Purpose: to stop a robot's wrist mechanically when it swings too far. The piece is fixed in the forearm's cheek and runs in an arc groove in the wrist, which has rubber pads at its ends.

Measured from the cheek's outer face inward, 29 mm from the wrist axis:
- cheek: cast aluminium, 8 mm thick, yield from about 85 MPa;
- gap: 1 mm;
- groove: 9 mm wide, from 9 to 13.5 mm deep; the pads fill its lowest 4 mm.

A flange of 49 mm diameter, centred on the wrist axis, is screwed flat on the cheek's outer face after the piece is in. The drive can push with 29 N m. The wrist swings at up to 450° a second, with up to 6 kg on a flange 85 mm from its axis. The piece goes in from outside, with the wrist in place. 400 a year.

29 N m at 29 mm is 1 kN, and the weak place is the aluminium. The push acts about 11 mm below the outer face, beyond a hole only 8 mm deep, so the pin tries to tip. With a straight 8 mm pin the pressure at the hole's inner edge would be about 105 MPa, over the casting's yield. A 12 mm shank brings it to about 80 MPa, just under, but only for a steady push. At full speed the 6 kg carry at least 1.3 J more into the stop, while the drive still pushes. Even if the pad gives 5 mm, it must take that and 5 J from the drive. Rubber pushes back harder the further it is squeezed, so the force peaks at twice its mean or more: at least 2.5 kN, which brings the edge to about 200 MPa, far over the yield. The press fit alone would also give over 100 MPa if the casting stayed elastic, so the hole yields a little as the pin goes in. The casting must therefore be heat-treated to T6, which yields from about 140 MPa. The edge still yields in such a crash, but the load then spreads along the hole, which holds about 2.8 kN in T6 and only 1.7 kN as cast. That leaves little in hand, so the stop is to be tested at full speed and load, and the hole checked after every crash. If the pin is left leaning, the shank must be thicker.

The groove has no room for 12 mm, so the pin is stepped: a 12 mm shank through the cheek and an 8 mm nose, 5 mm long. The nose ends 0.5 mm above the groove's floor. Bending at the step is about 65 MPa in a steady push and 165 MPa at the 2.5 kN peak, easy for C45.

The shank is 0.04 mm oversize and is pressed in, flush outside. The flange then overlaps its edge by 1.5 mm, so it can't work out. It is turned from bar in one go and blackened.

The part in build123d (millimetres):

```python
"""J5 stop pin, on its own axis. z = 0 is the cheek's outer face, where the flange laps over it; the nose points to -z"""

import math
from dataclasses import dataclass
from build123d import *

TRAVEL = {"J1": (-170, 170), "J2": (-92, 135), "J3": (-107, 166), "J4": (-160, 160), "J5": (-120, 120), "J6": (-360, 360)}


def facing(way, x=0, y=0, z=0, turn=0):
    """A plane through a point that looks along "+X", "-Y" and so on."""
    normal = Vector(*(int(way[0] + "1") * (axis == way[1]) for axis in "XYZ"))
    return Plane(Plane((x, y, z), (0, 1, 0) if way[1] == "X" else (1, 0, 0), normal).location * Rot(0, 0, turn))


def polar(radius, angle):
    return radius * math.cos(math.radians(angle)), radius * math.sin(math.radians(angle))


def clocked(plane, angle):
    return Plane(plane.location * Rot(0, 0, angle))


LEAD_IN = 0.5
OVERRUN = 3  # degrees from the controller's limit to a stop's buffer


@dataclass(frozen=True, eq=False)
class ArcStop:
    """An arc groove in `face` that ends in two pockets with pads. A dog of the other link runs in it; angles count from the groove's middle."""
    joint: str
    face: Plane
    radius: float
    middle: float
    dog: float  # its radial width
    dog_arc: float
    pad: float  # its thickness
    pad_arc: float
    pad_r: float  # how far out the pockets reach
    overrun: float = OVERRUN

    @property
    def width(self):
        return self.dog + 1

    @property
    def depth(self):
        return self.pad + 0.5

    @property
    def dog_height(self):
        return self.pad + 1

    @property
    def end(self):
        low, high = TRAVEL[self.joint]
        return (high - low + self.dog_arc) / 2 + self.overrun

    def path(self):
        return Edge.make_three_point_arc(*(polar(self.radius, self.middle + side * (self.end + self.pad_arc / 2)) for side in (-1, 0, 1)))

    def pad_places(self):
        """The second pad is the first turned over."""
        first, second = (clocked(self.face, self.middle + side * self.end).location * Pos(0, 0, -self.depth) for side in (1, -1))
        return [first, second * Pos(0, 0, self.pad) * Rot(180, 0, 0)]


BODY_HALF = 43
FORK_HALF = 35
WRIST_HALF = 34
J5_STOP = ArcStop("J5", facing("+Y", y=WRIST_HALF), radius=29, middle=90, dog=8, dog_arc=16, pad=4, pad_arc=34, pad_r=33.5)
J5_PIN_SHANK, J5_PIN_TIGHT = 12, 0.04  # the stop pin is stepped, to spread its load in the cheek


def turned(profile, plane=Plane.XY, mode=Mode.ADD):
    """Revolves corners (radius, height) or (radius, height, chamfer) about the plane's normal."""
    with BuildSketch(Plane.XZ) as half:
        Polygon(*chamfered(profile), align=None)
    add(plane.location * Solid.revolve(half.sketch.face(), 360, Axis.Z), mode=mode)


def chamfered(profile):
    points = []
    for before, corner, after in zip([profile[-1], *profile], profile, [*profile[1:], profile[0]]):
        if len(corner) == 2:
            points.append(corner)
            continue
        for other in (before, after):
            share = corner[2] / math.dist(corner[:2], other[:2])
            points.append((corner[0] + share * (other[0] - corner[0]), corner[1] + share * (other[1] - corner[1])))
    return points


def j5_pin_profile():
    shank, nose, step, tip = (J5_PIN_SHANK + J5_PIN_TIGHT) / 2, J5_STOP.dog / 2, FORK_HALF - BODY_HALF, FORK_HALF - BODY_HALF - J5_STOP.dog_height
    return [(0, 0), (shank, 0, 0.3), (shank, step, LEAD_IN), (nose, step), (nose, tip, 0.3), (0, tip)]


profile = j5_pin_profile()

with BuildPart() as piece:
    turned(profile)

result = piece.part
```
